- Base plate of a swivelling eyepiece unit. It carries the prisms and their cover. Left and right units are mirror images; 4,000 plates a year in all.
- Datum: swivel axis.
- Pivot: a hollow brass tube, 18.56 mm outside over a length of 4 mm, above a 21.5 mm shoulder. The plate must turn with it against 0.5 Nm of friction.
- Stop: a fixed 3 mm pin at 20 mm radius reaches 2.5 mm into the plate from below. At zero it stands at 45 degrees between x and y, and the unit turns from -13 to +22 degrees.
- Prism holder: on top, with 2.6 mm holes at (-17.9, 6.5) and (-17.9, 15.5).
- Cover: a casting, painted inside. At its rim, 0.5 mm below the plate, its inside follows a belt round circles (x, y, radius) (0, 0, 11), (18, 18, 19.5), (3, 17, 22.5) and (-14, 15, 17.5). From there up it narrows by 1.4 degrees a side. Three M2 screws come through its wall at mid-plate, pointing at 90, -25 and 190 degrees from the last three circles' centres, in the order 3, 2, 4.

Mirror-image units needn't mean two parts. A flat plate with everything cut right through can be turned over, so I put no step or pocket in either face.

It is laser cut from 4 mm 6061. That matches the pivot's length, and it leaves 1 mm of metal on each side of the M2 threads tapped into the edge for the cover. The outline follows the cover's rim with 0.25 mm of clearance, so the cover locates on it. The cover's inside narrows by 0.11 mm a side up to the plate's top, 4.5 mm above the rim, which leaves 0.14 mm there. With 0.15 mm at the rim only 0.04 mm would be left, too little for a painted casting.

The stop is a curved slot at 20 mm radius, 4 mm wide. The 3 mm pin has 0.5 mm of room at the sides, and I shorten the slot's arc by 1.4 degrees at each end to allow for that. The pin then stops the unit at -13 and +22 degrees.

The 18.5 mm bore is reamed for a press fit on the pivot, which carries the 0.5 Nm, and masked when the plate is anodised. Two M2 threads go right through for the prism holder.

The part in CadQuery (millimetres):

```python
"""Prism seat."""

from math import acos, atan2, cos, degrees, radians, sin
import cadquery as cq

PITCH = {2: 0.4, 3: 0.5, 4: 0.7, 5: 0.8, 6: 1, 8: 1.25, 10: 1.5, 12: 1.75}


def polar(r, angle):
    return cq.Vector(r * cos(radians(angle)), r * sin(radians(angle)))


PORRO = 18
SEAT_T = 4
PIVOT_SEAT = 18.5
HOLDER_AT = cq.Vector(-8.9, 11)
EYES, SWIVEL_PIN, COVER_WALL = (-13, 22), 20, 2.5  # 55 to 75 mm between the eyes
COVER = [(0, 0, 13.5), (PORRO, PORRO, 22), (3, 17, 25), (-14, 15, 20)]
SCREW, SCREW_DEPTH = 2, 4.5


def cover_screws(inset):
    """Where the screws stand that hold a prism housing on its seat, and the way out."""
    return [(cq.Vector(x, y, SEAT_T / 2) + polar(r - inset, a), polar(1, a))
            for (x, y, r), a in ((COVER[2], 90), (COVER[1], -25), (COVER[3], 190))]


def belt(circles, inset=0):
    """The outline of a belt drawn anticlockwise round circles (x, y, radius)."""
    circles = [(cq.Vector(x, y), r - inset) for x, y, r in circles]
    ways = [degrees(atan2((b - a).y, (b - a).x) - acos((r - q) / (b - a).Length))
            for (a, r), (b, q) in zip(circles, circles[1:] + circles[:1])]
    at, r = circles[-1]
    start = at + polar(r, ways[-1])
    outline = cq.Workplane("XY").moveTo(start.x, start.y)
    for k, (at, r) in enumerate(circles):
        p = at + polar(r, ways[k - 1])
        sweep = (ways[k] - ways[k - 1]) % 360
        outline = outline.lineTo(p.x, p.y).threePointArc(
            at + polar(r, ways[k - 1] + sweep / 2), at + polar(r, ways[k])
        )
    return outline.close()


# the plate, with the pivot's seat and the holder's tapped holes
seat = (
    belt(COVER, COVER_WALL + 0.25)
    .extrude(SEAT_T)
    .faces(">Z")
    .workplane(origin=(0, 0, SEAT_T))
    .hole(PIVOT_SEAT)
    .pushPoints([(HOLDER_AT.x - 9, HOLDER_AT.y + s * 4.5) for s in (-1, 1)])
    .hole(SCREW)
)

# for the stop pin
first, last = 45 - (EYES[0] + 1.4), 45 - (EYES[1] - 1.4)
middle = (first + last) / 2
outer, inner = SWIVEL_PIN + 2, SWIVEL_PIN - 2
corner = polar(outer, first)
slot = (
    cq.Workplane("XY", origin=(0, 0, -1))
    .moveTo(corner.x, corner.y)
    .threePointArc(polar(outer, middle), polar(outer, last))
    .threePointArc(polar(SWIVEL_PIN, last) + polar(2, last - 90), polar(inner, last))
    .threePointArc(polar(inner, middle), polar(inner, first))
    .threePointArc(polar(SWIVEL_PIN, first) + polar(2, first + 90), corner)
    .close()
    .extrude(SEAT_T + 2)
)
seat = seat.cut(slot)

# tapped holes in the rim, each with its longer tapping drill
for at, out in cover_screws(COVER_WALL + 0.25):
    rim = cq.Workplane(cq.Plane(origin=at + out, xDir=(0, 0, 1), normal=out * -1))
    thread = rim.circle(SCREW / 2).extrude(SCREW_DEPTH + 1)
    core = rim.circle((SCREW - PITCH[SCREW]) / 2).extrude(SCREW_DEPTH + 2 * PITCH[SCREW] + 1)
    seat = seat.cut(thread).cut(core)

result = seat
```
